Below the coil of a solenoid valve, magnetic flux must pass from the outer housing to the armature. The part that carries it there is wanted.

Heights run from the top of a flange boss, 21 mm across, on which the part rests.
- Inside: a non-magnetic sleeve, 12.97 mm outside, with an 11.4 mm armature in it. The armature's cross-section is about 100 mm².
- Outside: a steel housing with a 25 mm bore, pushed down over the part at assembly.
- Above: the coil's bobbin rests on the part at 8 mm, pressed down by a spring washer.
- The coil's two leads, in a common sleeve of 2.3 mm diameter, come down 11.2 mm from the axis. Above the boss they turn outwards and leave through a window in the housing, 8 mm wide and open from below up to a height of 5.5 mm. They have to get past the part without being touched by the housing.
- Surroundings: dry air outside the gas path, 5 to 50 °C.
- Quantity: 2,000 a year, one in each valve.

Flux has to cross two ring-shaped gaps here, so the part fills the space between sleeve and housing with steel. Mild steel S235 carries flux well and costs little. No gas reaches it, so nickel plating is protection enough.

The outside is 24.85 mm, which leaves 0.075 mm to the housing and still lets it slide over. The 13.2 mm bore clears the sleeve by 0.115 mm. From ring to armature the flux then crosses (13.2 - 11.4)/2 = 0.9 mm.

The full height of 8 mm is used. On the gap's mean diameter of 12.3 mm that gives 309 mm², three times the armature's cross-section. Half the height would double this gap's magnetic resistance.

A slot 3 mm wide, open to the rim, takes the leads. Above the window their sleeve lies 0.075 mm inside the ring's outline, so the housing passes it as long as it stays there: epoxy must hold it in the top 2.5 mm of the slot, flush with the rim. Below that the slot stays free of epoxy and faces the window, so that the leads can turn out. Epoxy must also join the ring to the bobbin, with the bobbin's lead slot over this one, so that they can't turn and shear the leads. The slot ends 3.1 mm short of the bore, so the face towards the armature stays whole. The ring is turned, then slotted.

CAD program (FreeCAD, mm):

```python
"""Flux ring."""

import FreeCAD as App
import Part
from FreeCAD import Vector

COIL_BORE = 25
POLE_BORE = 13.2
FLUX_D, FLUX_H = 24.85, 8
LEAD_SLOT_W = 3
LEAD_SLOT_R = 11.2


def ring(outer, bore, height):
    body = Part.makeCylinder(outer / 2, height)
    return body.cut(Part.makeCylinder(bore / 2, height))


def lead_slot():
    r = LEAD_SLOT_W / 2
    x1 = LEAD_SLOT_R
    x2 = COIL_BORE - LEAD_SLOT_R  # the slot is centred on the coil bore radius
    edges = [
        Part.LineSegment(Vector(x1, -r, 0), Vector(x2, -r, 0)).toShape(),
        Part.Arc(Vector(x2, -r, 0), Vector(x2 + r, 0, 0), Vector(x2, r, 0)).toShape(),
        Part.LineSegment(Vector(x2, r, 0), Vector(x1, r, 0)).toShape(),
        Part.Arc(Vector(x1, r, 0), Vector(x1 - r, 0, 0), Vector(x1, -r, 0)).toShape(),
    ]
    return Part.Face(Part.Wire(edges))


flux = ring(FLUX_D, POLE_BORE, FLUX_H)
flux = flux.cut(lead_slot().extrude(Vector(0, 0, FLUX_H)))

result = flux.removeSplitter()
Part.show(result)
```
